This piece joins a mill's moving table to its guides, round a fixed chip cover that lies between them. Datum: x from the centre, y back from the table's middle, z up from the guide blocks' tops.

- Four blocks, 44 wide: x ±112, y −23 and 63, M5 at 32 across by 36 along.
- Nut housing, 50 wide, top at z 0: M5 at x ±20, y −8 and 12.
- Table underside at z 29: M8 at x ±172, y −70, 0, 70; pins 6 at x 172, y ±86.
- The cover fills x ±162 from z 18 to 25. With the table fully forward, its front flap, x ±151, stands at y −80.
- Screw supports pass beneath at z −4.

Table and workpiece weigh 46 kg; the cutter adds 310 N, up to 225 from the blocks' middle. We build 200 a year.

The cover forces a shallow U: a deck under it and a cheek up each side. I mill it from aluminium plate, since it is moving mass.

The deck is 15 mm thick and stays clear of the cover. The cheeks are 16 mm thick, start at x 165 and rise to the table. Outside x 138 the underside steps up 4 mm, leaving 11 mm. If the whole 760 N came down one cheek, that section would see 6 × 760 × 34 / (149 × 11²) ≈ 9 MPa, which is little for 6061.

In front of y −54 the middle is cut away, 320 mm wide, so the carrier passes either side of the flap. Two lands, 3 mm deep, locate the blocks by their inner sides and the nut housing by one side. They end 1 mm above the supports' highest point. Screw heads are sunk 8 mm into the deck, away from the cover.

CAD program (CadQuery, mm):

```python
"""Carrier."""

import cadquery as cq

SIDES = (-1, 1)
CLEAR = {3: 3.4, 4: 4.5, 5: 5.5, 6: 6.6, 8: 9, 10: 11}
SEAT = {4: 8, 5: 9.5, 6: 11, 8: 14, 10: 18}  # counterbores for ISO 4762 heads
DOWEL_D = 6
DOWEL_DEPTH = 12
Y_RANGE = (-177, 233)
TABLE_Y = 257
Y_GAUGE = 224
Y_SEAT = 124
BLOCK_SHOULDER = 3  # each carriage lies against its blocks' sides
TABLE_Z = 183
CARRIER_W, CARRIER_L, CARRIER_T, CHEEK_W = 362, 190, 15, 16
CARRIER_STEP_X, CARRIER_STEP, TABLE_BOLT_X = 138, 4, 172
CARRIER_FRONT, CARRIER_NOTCH_W, CARRIER_CORNER = -54, 320, 11  # between its cheeks the carrier is cut back for the way cover's flap
Y_BLOCK_GAP, Y_BLOCK_SHIFT = 86, 20  # the blocks lie behind the table's middle
HG20_BLOCK_W, HG20_BLOCK_H, HG20_HOLES = 44, 30, (36, 32)
NUT_L = 50
FLANGE_T = 10
HOUSING_W = 50
BK_COVER = 5
BUFFER_T = 12
CARRIER_Z = Y_SEAT + HG20_BLOCK_H
CARRIER_H = TABLE_Z - CARRIER_Z
NUT_HOME = -(BK_COVER + BUFFER_T + NUT_L)  # the nut's flange when it meets the buffer at the motor end
NUT_AT = NUT_HOME - Y_RANGE[1]
Y_SHOULDER = 529  # where the screw's shoulder lies
CARRIER_LANDS = [((HG20_BLOCK_W - Y_GAUGE) / 2, -HOUSING_W / 2 - 2), (HOUSING_W / 2, (Y_GAUGE - HG20_BLOCK_W) / 2)]  # they locate the four blocks and the nut housing


def across(size):
    return (-size / 2, size / 2)


def mirrored(half):
    return [*half, *[(-x, y) for x, y in half[::-1] if x]]


# the blocks are turned a quarter, so their holes' length and width change places
BLOCK_HOLES = [
    (s * Y_GAUGE / 2 + x, Y_BLOCK_SHIFT + e * Y_BLOCK_GAP / 2 + y)
    for s in SIDES for e in SIDES
    for x in across(HG20_HOLES[1]) for y in across(HG20_HOLES[0])
]
HOUSING_HOLES = [
    (x, Y_SHOULDER + NUT_AT + y - TABLE_Y)
    for x in across(40) for y in (FLANGE_T + 10, NUT_L - 10)
]
TABLE_DOWELS = [(TABLE_BOLT_X, y) for y in across(172)]

half = [(CARRIER_STEP_X, 0), (CARRIER_STEP_X, CARRIER_STEP), (CARRIER_W / 2, CARRIER_STEP), (CARRIER_W / 2, CARRIER_H),
        (CARRIER_W / 2 - CHEEK_W, CARRIER_H), (CARRIER_W / 2 - CHEEK_W, CARRIER_T)]
carrier = cq.Workplane("XZ").polyline(mirrored(half)).close().extrude(CARRIER_L / 2, both=True)

for x0, x1 in CARRIER_LANDS:
    land = (
        cq.Workplane("XY")
        .box(x1 - x0, CARRIER_L, BLOCK_SHOULDER, centered=(False, True, False))
        .translate((x0, 0, -BLOCK_SHOULDER))
    )
    carrier = carrier.union(land)

notch = (
    cq.Workplane("XY")
    .box(CARRIER_NOTCH_W, CARRIER_L, 2 * CARRIER_H)
    .edges("|Z").fillet(CARRIER_CORNER)
    .translate((0, CARRIER_FRONT - CARRIER_L / 2, 0))
)
carrier = carrier.cut(notch)

# blocks and nut housing
carrier = (
    carrier.copyWorkplane(cq.Workplane("XY", origin=(0, 0, CARRIER_T)))
    .pushPoints(BLOCK_HOLES + HOUSING_HOLES)
    .cboreHole(CLEAR[5], SEAT[5], 8, CARRIER_T)
)

# table, bolted from below
underside = cq.Plane(origin=(0, 0, CARRIER_STEP), xDir=(1, 0, 0), normal=(0, 0, -1))
carrier = (
    carrier.copyWorkplane(cq.Workplane(underside))
    .rarray(2 * TABLE_BOLT_X, 70, 2, 3)
    .cboreHole(CLEAR[8], SEAT[8], 8.5, CARRIER_H - CARRIER_STEP)
)

# dowels
dowels = (
    cq.Workplane("XY", origin=(0, 0, CARRIER_H))
    .pushPoints(TABLE_DOWELS)
    .circle(DOWEL_D / 2)
    .extrude(-DOWEL_DEPTH)
)
carrier = carrier.cut(dowels)

result = carrier
```
